Keep fingers and grit away from the pinion that drives a rail shuttle. Take as datum the slot line on the inner face of the front frame member, abreast of the pinion; the slot accepts M6 nuts. The pinion's axis is 14.75 mm above the datum, its teeth are 80 mm across the tips, and they run 45 mm from the face. A drive bracket parallel to the face stands 65 mm from it and shields most of that side. The rail's top is 20 mm below the datum; it is 45 mm wide and begins 22.5 mm from the face. Along the member, a cross member begins 73 mm to the right and a roller's flange 102 mm to the left. The pinion turns at about 50 rpm outdoors. A yearly 200 are wanted.

A hood over the pinion, open only over the rail and towards the drive bracket, keeps hands off from above, from the front, from both sides and from under the member. It carries no load, so 1.5 mm galvanised sheet is enough, laser-cut and bent without painting.

The hood is 92 mm wide, which leaves 4.5 mm between its sides and the tooth tips. Its top is 61 mm above the slot line, with slightly more clearance inside. The sides come down to 5 mm above the rail: a narrow gap, yet the sheet can't scrape. The hood is 64 mm deep and ends 1 mm short of the drive bracket, so it lifts off without touching the drive.

The front panel lies flat on the member and runs on to the left as an ear with two M6 holes. The cross member is too close for that on the right. The ear ends 96 mm out, 6 mm before the roller. Reliefs leave the hood's corners open for bending.

A plain front panel would leave the underside open by 21 mm between panel and rail, and a finger that reaches under the member would get to the teeth where they run into the rail. So the panel has a lip along its foot, 85 mm wide and 30 mm deep, bent in level with the lower edges of the sides. The lip covers the gap and 7.5 mm of the rail, 5 mm above it. ISO 13857 wants at least 10 mm between a slot of 5 mm and the danger; from the rail's edge to the teeth it is 18.5 mm.

The lip ends 11 mm short of the teeth and 6 mm short of the screw in the pinion's end, so the hood still lifts straight off. The ear's foot is 3.5 mm higher than the lip, which leaves the lip's bend free. The lip is bent first and the front panel last, when the lip swings in between the sides with 2 mm to spare at each end.

CAD program (build123d, mm):

```python
"""Pinion guard. A hood whose sides reach down to 5 above the rail, with a lip that closes the gap between front panel and rail. Its origin is on the front member's inner slot, abreast of the pinion."""

import math
from build123d import *

CLEAR = {3: 3.4, 4: 4.5, 5: 5.5, 6: 6.6, 8: 9}  # clearance holes
RELIEF = 0.5  # how far a relief reaches past a bend
PROFILE = 30
HALF = PROFILE / 2
RACK_MODULE = 4
RAIL_H = 50
RAIL_T = 2.5
TIE_H = 25
RAIL_TOP = TIE_H + RAIL_H
DECK = 110  # top of the frame, from the ground
FRAME_Z = DECK - HALF
FRAME_W = 500
FRAME_IN = FRAME_W / 2
PINION_TEETH = 18
PINION_R = RACK_MODULE * PINION_TEETH / 2
PINION_Z = RAIL_TOP - RAIL_T / 2 + PINION_R
DRIVE_T = 5
DRIVE_FACE_Y = -180
GUARD_T, GUARD_R, GUARD_BOLTS = 1.5, PINION_R + RACK_MODULE + 6, (-62, -86)
GUARD_D = DRIVE_FACE_Y - DRIVE_T + FRAME_IN - 1
GUARD_LIP = 30  # from the member's face; it reaches 7.5 over the rail, and keeps fingers out from below
X, Y, Z = Vector(1, 0, 0), Vector(0, 1, 0), Vector(0, 0, 1)
SKETCH_PLANES = {"x": (Plane.YZ, X), "y": (Plane.XZ, Y), "z": (Plane.XY, Z)}


def outline(*corners):
    """A closed sketch through corners (u, v), or (u, v, radius) where one is rounded."""
    points, runs = [Vector(*c[:2]) for c in corners], []
    for k, (corner, p) in enumerate(zip(corners, points)):
        if len(corner) < 3:
            runs.append([p])
            continue
        a, b = (points[k - 1] - p).normalized(), (points[(k + 1) % len(points)] - p).normalized()
        half, r = math.acos(a.dot(b)) / 2, corner[2]
        runs.append([p + a * (r / math.tan(half)), p + (a + b).normalized() * (r / math.sin(half) - r), p + b * (r / math.tan(half))])
    edges = [Edge.make_three_point_arc(*run) for run in runs if len(run) == 3]
    edges += [Edge.make_line(a[-1], b[0]) for a, b in zip(runs, runs[1:] + runs[:1]) if (a[-1] - b[0]).length > 1e-6]
    return Face(Wire(edges))


def bent(t, *corners):
    """The section of a bent sheet that lies to the left of a line. Inside radii are t, or a corner's third number."""
    points = [Vector(*c[:2]) for c in corners]
    left = [Z.cross((b - a).normalized()) for a, b in zip(points, points[1:])]
    line, back = [corners[0]], [tuple(points[0] + left[0] * t)[:2]]
    for corner, p, a, b in zip(corners[1:], points[1:], left, left[1:]):
        r, outer = corner[2] if len(corner) > 2 else t, a.cross(b).Z > 0
        line.append((p.X, p.Y, r + t * outer))
        back.append((*tuple(p + (a + b) * (t / (1 + a.dot(b))))[:2], r + t * (not outer)))
    return outline(*line, corners[-1], tuple(points[-1] + left[-1] * t)[:2], *back[::-1])


def between(u0, u1, v0, v1):
    return outline((u0, v0), (u1, v0), (u1, v1), (u0, v1))


def circles(d, *spots):
    with BuildSketch() as sketch, Locations(*(spots or [(0, 0)])):
        Circle(d / 2)
    return sketch.sketch


def pad(axis, sketch, start, end, mode=Mode.ADD):
    """Extrudes a sketch along an axis; it is drawn in the two other coordinates, in their order."""
    plane, way = SKETCH_PLANES[axis]
    extrude(Pos(way * min(start, end)) * (plane * sketch), abs(end - start), dir=way, mode=mode)


def cut(axis, sketch, start, end):
    pad(axis, sketch, start, end, Mode.SUBTRACT)


t, r, corner = GUARD_T, GUARD_R, 2 * GUARD_T + RELIEF
top = round(PINION_Z + r - FRAME_Z)
with BuildPart() as guard:
    pad("y", bent(t, (r, -HALF), (r, top), (-r, top), (-r, -HALF)), corner, GUARD_D)
    pad("x", bent(t, (corner, top), (0, top), (0, -HALF), (GUARD_LIP, -HALF)), corner - r, r - corner)
    pad("y", between(GUARD_BOLTS[1] - 10, 0, corner - HALF, HALF - 2), 0, t)  # the ear's foot stays above the lip's bend
    cut("y", circles(CLEAR[6], *((x, 0) for x in GUARD_BOLTS)), 0, t)

result = guard.part
```
